Two coils of different phases lie side by side in every stator slot of a 460 V servo motor. Something must keep them apart electrically.

- Slot: 101.5 mm long. Along its middle it is free from 34.5 to 58.3 mm from the motor axis.
- Free width between the insulation of the two coils: 0.5 mm.
- Beyond the core, the outermost wires run straight for another 6.4 mm at each end before they turn away. The one exception in each slot is the finish of one coil, which runs straight on to 19 mm at the rear.
- It is pushed in from outside after the coils are on; the slot is then closed and filled with epoxy.
- Winding about 122 °C, switched off at 155 °C.
- Twelve per motor, 36,000 a year.

The space is a flat gap 0.5 mm wide, so a plain strip of film is enough. PPSU 0.25 mm thick leaves 0.125 mm on each side for pushing it in and for resin to follow.

The strip is 22 mm wide in a slot 23.8 mm deep. It covers the depth of both coils and still lets the slot close behind it.

At 117.5 mm it stands 8 mm past the core at each end. The outer wires run parallel for 6.4 mm there, so the film ends only after they have begun to turn apart. Beside the straight finish, it is the other coil's wire that turns away.

R1 corners keep it from catching as it goes in. There are no folds or holes, and the epoxy fixes it. A steel-rule die cuts it from sheet.

The model, in FreeCAD:

```python
"""Phase separator. A strip of film between the two coils of a slot.

Drawn flat about its own middle, which sits 46.5 mm from the motor axis.
X runs outward along the slot's depth, Y along the motor axis."""

import FreeCAD as App
import Part
from FreeCAD import Vector

SHEETS = 290
SHEET_T = 0.35
STACK_L = SHEETS * SHEET_T
LINER_T = 0.25
SEPARATOR_W = 22
SEPARATOR_CORNER_R = 1
SEPARATOR_OVER = 8
SEPARATOR_L = STACK_L + 2 * SEPARATOR_OVER

separator = Part.makeBox(SEPARATOR_W, SEPARATOR_L, LINER_T,
                         Vector(-SEPARATOR_W / 2, -SEPARATOR_L / 2, 0))
corners = [e for e in separator.Edges if e.BoundBox.ZLength > LINER_T / 2]
separator = separator.makeFillet(SEPARATOR_CORNER_R, corners)

result = separator
Part.show(result)
```
